This is the iron core of the cage rotor in a three-phase, four-pole, 50 Hz motor that gives 0.75 kW and 5.1 N m at 1,400 rpm in either direction; it must start smoothly from any position, and 2,500 are needed a year. Measured from its front face, which sits against a 27 mm shaft collar, it faces a stator 90 mm long with a 75 mm bore and 24 slots across a 0.3 mm air gap, and it sits on a plain shaft seat 25.06 mm in diameter and 90 mm long. Before the shaft goes in, an aluminium cage is gravity-cast into the core, with about 960 mm² of bar section in total and an end ring on each face, 42 mm inside and 73.8 mm outside diameter.

The field in the core keeps changing, and solid steel would heat from eddy currents. I stack 180 sheets of 0.5 mm electrical steel; 450,000 sheets a year justify a stamping die.

The outside is 74.4 mm for the air gap. The 25 mm bore is 0.06 mm under the shaft seat, so the core is shrunk on and needs no key: 5,100 / 12.5 = 408 N is little for 90 mm of grip.

There are 22 slots of 44 mm², 967 mm² together. Their number differs from the stator's 24, so the teeth never all line up, and a skew of 15°, one stator slot, smooths the pull further. The slots taper inward, so the teeth between their flanks stay 4.7 to 4.8 mm wide.

The slots are closed, so the poured aluminium can't run out sideways. The finished bridge over each is only 0.5 mm, because a thick one would lead flux round the bar. Behind the slots 12.2 mm of iron remains.

CAD program (CadQuery, mm):

```python
"""Rotor core."""

from math import acos, cos, sin
import cadquery as cq

STATOR_BORE = 75
CORE_L = 90
STATOR_SLOTS = 24
AIR_GAP = 0.3
ROTOR_BORE = 25
ROTOR_BARS = 22
BAR_ENDS, SKEW = {34.2: 5, 26: 2.6}, 360 / STATOR_SLOTS  # radius: width; the teeth between the bars are parallel


def rotor_bars():
    """Tapered bars, skewed by one stator slot."""
    (outer, wide), (inner, narrow) = BAR_ENDS.items()
    flank = acos((narrow - wide) / 2 / (outer - inner))
    top_x, top_y = outer + wide / 2 * cos(flank), wide / 2 * sin(flank)
    root_x, root_y = inner + narrow / 2 * cos(flank), narrow / 2 * sin(flank)
    bar = (
        cq.Workplane("XY")
        .moveTo(top_x, -top_y)
        .threePointArc((outer + wide / 2, 0), (top_x, top_y))
        .lineTo(root_x, root_y)
        .threePointArc((inner - narrow / 2, 0), (root_x, -root_y))
        .close()
        .twistExtrude(CORE_L, SKEW)
        .val()
    )
    return (
        cq.Workplane("XY")
        .polarArray(0, 0, 360, ROTOR_BARS)
        .eachpoint(lambda loc: bar.moved(loc), True)
    )


stock = 0

bars = rotor_bars()
core = (
    cq.Workplane("XY")
    .circle(STATOR_BORE / 2 - AIR_GAP + stock)
    .circle(ROTOR_BORE / 2 - stock)
    .extrude(CORE_L)
    .cut(bars)
)

result = core
```
